Your part holds a bracket to a coated steel column by gripping the column from behind. A guide rod for a child lift stands in that bracket.

Take the centre of the column's near rounded end as zero, and measure away from the bracket. The column is vertical 50 x 25 flat-oval tube and reaches to 37.5 mm. The bracket has a matching half-round seat, and its flat face ends at -1 mm. That face has four M5 threads, 10 mm deep, at 19 mm each side of the middle and 11.5 mm above and below.

The joint carries 340 N downward, acting at the rod 70 mm from the column's middle, which is 24 N m. It must not slide down the paint. A year's build takes 200.

The column is to be gripped, so the part is a U that wraps it and is pulled against the bracket. It is milled from 6061-T6, 50 mm wide and 43 mm high like the screw pattern needs, with a pocket that follows the tube's section. The wall behind the tube is 6 mm, and the outer corners are rounded at 24 mm to follow the tube's end.

The screws would be long if their heads sat at the back. I cut slots from the sides instead, so that the heads bear only 7 mm from the split and an M5 x 16 reaches 8 mm into the bracket. The slots leave just 1.1 mm beside the pocket. Between and beyond them the arms are 12.1 mm thick up to the rounded corners, and those carry the pull.

The pocket is 25.8 mm wide, because one of the bare tube's 25.0 mm would not go on the column: with 0.1 mm of paint a side the tube is 25.2 mm, before its own tolerance. The clamp is painted too, which takes another 0.2 mm from the pocket and leaves 25.6 mm. The pocket's back is at 37.5 mm, like the bare tube's, so the clamp still pulls on the tube's far end.

I ask the bracket's designer to open the half-round seat to 25.8 mm across as well, with its bottom left at -12.5 mm. A painted seat of 25.0 mm would meet the coated tube with its edges first, and hold the bracket about 1.5 mm from its place.

A 5 mm hole through the back wall takes an M5 set screw that bears on the column.

The part in CadQuery (millimetres):

```python
"""Column clamp."""

import math
import cadquery as cq

CLEAR = {3: 3.4, 4: 4.5, 5: 5.5, 6: 6.6, 8: 9.0, 10: 11.0, 12: 13.0}
COUNTERBORE = {5: 10, 6: 11}


def grid(us, vs):
    return [(u, v) for u in us for v in vs]


def both(size):
    return (-size, size)


OVAL_W = 50
OVAL_H = 25
BRACKET_H = 43
BRACKET_W, BRACKET_SCREWS, CAP_SEATS = 50, grid(both(19), both(11.5)), (7.5, 7)
COLUMN_CLAMP_T = 6
POCKET_PLAY = 0.8  # the pocket is this much wider than the bare tube; paint on tube and clamp takes half of it


def bracket_cap(length, radius, seat):
    cap = (
        cq.Workplane("XY")
        .box(length, BRACKET_W, BRACKET_H, centered=(False, True, True))
        .edges("|Z and >X")
        .fillet(radius)
    )
    screws = cq.Workplane("YZ").pushPoints(BRACKET_SCREWS).circle(CLEAR[5] / 2).extrude(length)
    seats = (
        cq.Workplane("YZ")
        .workplane(offset=seat)
        .pushPoints([(y + math.copysign(COUNTERBORE[5], y), z) for y, z in BRACKET_SCREWS])
        .slot2D(3 * COUNTERBORE[5], COUNTERBORE[5])
        .extrude(length - seat)
    )
    return cap.cut(screws).cut(seats)


pocket = (
    cq.Workplane("XY")
    .center((OVAL_W - OVAL_H - POCKET_PLAY) / 2, 0)  # its back stays at the bare tube's end
    .slot2D(OVAL_W + POCKET_PLAY, OVAL_H + POCKET_PLAY)
    .extrude(BRACKET_H, both=True)
)

result = (
    bracket_cap(OVAL_W - OVAL_H / 2 + COLUMN_CLAMP_T, 24, CAP_SEATS[1])
    .cut(pocket)
    .cut(cq.Workplane("YZ").circle(5 / 2).extrude(OVAL_W))
)
```
